- Leads drips from a rotary water joint down to a tray, away from electrical brushes.
- Measure downward from the joint's axis, square to the tray. The joint's underside is at 30 mm; a round seat of 4.1 mm runs up from there to 24 mm, where a 2.5 mm hole opens.
- The tray's top is at 57 mm. It is earthed, while the joint is at weld potential, so keep at least 10 mm of air between them.
- Drips should fall at least 10 mm below the joint's underside.
- On its fixture the machine leans: the joint's axis stands 30° from upright, so "down" to the tray slopes only 30° below level. For other work the axis lies level. The brushes' housing, on the joint's low side, reaches down to 36 mm.
- Flow is a few drops, without pressure.
- Two per machine, 24 a year.

This is a length of standard stainless 304 tube, 4 mm outside with a 0.5 mm wall, sawn square and deburred. It won't rust in standing drips. The 4.1 mm seat leaves a thin gap for adhesive.

The 3 mm bore is wider than the 2.5 mm hole above it, so the tube adds no narrower place where dirt could lodge.

Length is a compromise between two limits. At 20 mm, 6 mm sits in the joint and 14 mm hangs below it, so water drops off the end instead of creeping along the underside. The end is 44 mm below the axis and leaves 13 mm of air above the tray. When the machine leans, the tube still runs 30° downhill, and its end is 8 mm beyond the underside of the brushes' housing, so drops pass beneath that to the tray. No bend, flange or thread is needed for a few drops.

The part in CadQuery (millimetres):

```python
"""Drain tube. z = 0 is its upper end, in the joint's seat 24 mm below the axis; z runs down toward the tray."""

import cadquery as cq

LINE_D = 4

DRAIN_TUBE = (LINE_D, 0.5, 20)


def tube(outer, wall, length):
    return cq.Workplane("XY").circle(outer / 2).circle(outer / 2 - wall).extrude(length)


result = tube(*DRAIN_TUBE)
```
